Design the lid that closes the middle of a magazine conveyor, 810 mm long, between its two chains. Measure from the deck's exit end and its centre line. The chains' inner edges are 175 mm either side. Ledges to rest on run from 164 to 174 either side, between 82 and 728 from the exit end, with M4 threads 168 out, at 135 and 675 from the exit end. Magazines slide past 7 mm above the ledges, and the gearmotor below reaches to within 1 mm of ledge level. On the front half, a sensor looks up at 105 along and 156 out, and a 12 mm stop pin rises at 16 along and 138 out. Users will put tools on it. 200 a year.

There are 7 mm above the ledges and 1 mm below, so there is little room for ribs or folded edges. The cover is a flat 2 mm sheet of 5052, laser-cut and powder-coated. With button heads of 2.2 mm on top it still leaves 2.8 mm under a passing magazine.

It measures 808 x 348 mm. That gives 1 mm to each chain and 1 mm at each end, and 10 mm of bearing on each ledge. Four 4.5 mm holes take the screws from above, so the drive can be reached without moving the deck.

The sensor looks through an 18 x 6 slot. The pin gets a 14 mm hole, 1 mm clear all round, so the sheet never guides it. A heavy tool can press the sheet down onto the gearmotor, which then props it up.

CAD program (build123d, mm):

```python
"""Lower cover.

x = 0 is the deck's exit end, and the deck runs from it toward -x. y = 0 is the centre line, with the front half toward -y.
The ledges lie at z = 90, so the sheet's top is z = 92.
"""

from build123d import *

X, Y, Z = Vector(1, 0, 0), Vector(0, 1, 0), Vector(0, 0, 1)
BOTH = FRONT, REAR = -1, 1
CUT = Mode.SUBTRACT
CLEAR = {3: 3.4, 4: 4.5, 5: 5.5, 6: 6.6, 8: 9, 10: 11}
DECK_HALF = 210
FLANGE_W = 36
SHELF_W = 46
AXLE_END = 43
LINK = 12.7
LINKS = {"lower": 57, "upper": 50, "lift": 36}
LENGTH = {deck: count * LINK + 2 * AXLE_END for deck, count in LINKS.items()}
COVER_T, COVER_Z = 2, 92
COVER_SCREW_IN, COVER_SCREW_END = 42, 135  # the covers are screwed down from above, beside the chains
EYE_X = {"lower": -105, "upper": 105 - LENGTH["upper"], "lift": -105}
EYE_LENS = 8
SHELF_SCREW_X = (-47, -16)
STOPPER_AT = (SHELF_SCREW_X[1], -138)
STOP_PIN_D = 12


def at(point, way=Z, across=None):
    """A place whose z points along way and whose x points along across."""
    if across is None:
        across = Y if abs(Vector(way).X) > 0.9 else X
    return Plane(Vector(point), across, way).location


def rods(d, points, way, length, mode=Mode.ADD):
    with Locations(*[at(p, way) for p in points]):
        Cylinder(d / 2, length, align=(Align.CENTER, Align.CENTER, Align.MIN), mode=mode)


def holes(d, points, way, depth):
    rods(d, points, way, depth, CUT)


def slab(place, w, h, r, length, mode=Mode.ADD):
    """A rounded rectangle, extruded from a place."""
    with BuildSketch(place) as outline:
        RectangleRounded(w, h, r)
    extrude(outline.sketch, length, mode=mode)


def oblongs(places, between, d, length, mode=CUT):
    with BuildSketch(*places) as outline:
        SlotCenterToCenter(between, d)
    extrude(outline.sketch, length, mode=mode)


def cover_screws(deck):
    return -COVER_SCREW_END, COVER_SCREW_END - LENGTH[deck]


def cover_holes(deck):
    return [(x, s * (DECK_HALF - COVER_SCREW_IN), COVER_Z) for x in cover_screws(deck) for s in BOTH]


deck = "lower"

with BuildPart() as p:
    slab(at((-LENGTH[deck] / 2, 0, COVER_Z), -Z), LENGTH[deck] - 2, 2 * (DECK_HALF - FLANGE_W), 2, COVER_T)
    holes(CLEAR[4], cover_holes(deck), -Z, COVER_T)
    oblongs([at((EYE_X[deck], SHELF_W + EYE_LENS - DECK_HALF, COVER_Z), -Z)], 12, 6, COVER_T)  # window of the magazine sensor
    if deck == "lower":
        holes(STOP_PIN_D + 2, [(*STOPPER_AT, COVER_Z)], -Z, COVER_T)

result = p.part
```
